Four of these hold an equipment arch to the sides of the vehicle. Each joins a vertical wall to a horizontal shelf that runs along the arch's legs.

Datum: the wall's face, at the height of its bolts. There are two M8 bolts in the wall, 44 mm apart. The shelf's underside is 29 mm above them, with two M8 bolts, also 44 mm apart, 47 mm out from the wall. A door begins 12.5 mm below the wall bolts and must stay free. A 4 mm rib will be fitted in the inner corner, halfway between the bolts.

The arch and its equipment weigh up to 26 kg. In a 2.5 g jolt with only two feet bearing, one foot takes 320 N. Outdoors, with stones and branches about. 600 a year.

Two faces at right angles call for an angle bracket. At 600 a year, a laser-cut blank with one fold is quick and needs no tooling.

The jolt puts 320 N at 47 mm, so 15 N m at the fold. In 5 mm S235, 72 mm wide, the section modulus is 72 x 5² / 6 = 300 mm³ and the stress 50 MPa. That is safe even before the rib is counted, which leaves something for branches.

The 72 mm width puts 14 mm of metal outside each bolt's centre. The upright leg ends 11.5 mm below the wall bolts: enough for a flanged bolt head, and just clear of the door. The shelf leg reaches 58 mm out, 11 mm past its bolts. The inside bend radius is 5 mm, equal to the thickness. All four holes are 9 mm, so the bolts can take up small errors in the welded arch.

CAD program (FreeCAD, mm):

```python
"""Arch foot. x points outward from the wall's face, and z up from the ground: the wall bolts, the brief's datum, lie at z = 495.

BAND_Z is the middle of the gap between the wall and the door below it.
"""

import math

import FreeCAD as App
import Part
from FreeCAD import Vector

CLEAR = {4: 4.5, 5: 5.5, 6: 6.6, 8: 9, 10: 11, 12: 13.5, 14: 15.5}  # clearance holes
BAND_Z = 483
BOLT_Z = 495
SHELF_Z = 524
FOOT_W = 72
FOOT_BOLTS = 22
FOOT_REACH = 58
FOOT_HOLE = 47
FOOT_PLATE = 5


def drill(shape, d, starts, way, depth):
    return shape.cut([Part.makeCylinder(d / 2, depth, Vector(*start), Vector(*way)) for start in starts])


def folded(y, bottom, top, reach, t, r):
    """Section of a sheet t thick, bent to an inside radius r, from the wall's face out along the shelf."""
    centre = Vector(r + t, y, top - r - t)

    def bend(radius):
        """Ends and middle of the bend's arc, from the wall to the shelf."""
        k = radius * math.sqrt(0.5)
        return [centre + Vector(-radius, 0, 0), centre + Vector(-k, 0, k), centre + Vector(0, 0, radius)]

    outer = bend(r + t)
    inner = bend(r)
    wall = [Vector(0, y, bottom), Vector(t, y, bottom)]
    tip = [Vector(reach, y, top), Vector(reach, y, top - t)]
    edges = [
        Part.LineSegment(wall[0], outer[0]).toShape(),
        Part.Arc(*outer).toShape(),
        Part.LineSegment(outer[2], tip[0]).toShape(),
        Part.LineSegment(tip[0], tip[1]).toShape(),
        Part.LineSegment(tip[1], inner[2]).toShape(),
        Part.Arc(*inner[::-1]).toShape(),
        Part.LineSegment(inner[0], wall[1]).toShape(),
        Part.LineSegment(wall[1], wall[0]).toShape(),
    ]
    return Part.Face(Part.Wire(edges))


foot = folded(-FOOT_W / 2, BAND_Z + 0.5, SHELF_Z, FOOT_REACH, FOOT_PLATE, FOOT_PLATE).extrude(Vector(0, FOOT_W, 0))
foot = drill(foot, CLEAR[8], [(0, side * FOOT_BOLTS, BOLT_Z) for side in (-1, 1)], (1, 0, 0), FOOT_PLATE)
foot = drill(foot, CLEAR[8], [(FOOT_HOLE, side * FOOT_BOLTS, SHELF_Z) for side in (-1, 1)], (0, 0, -1), FOOT_PLATE)

result = foot
Part.show(result)
```
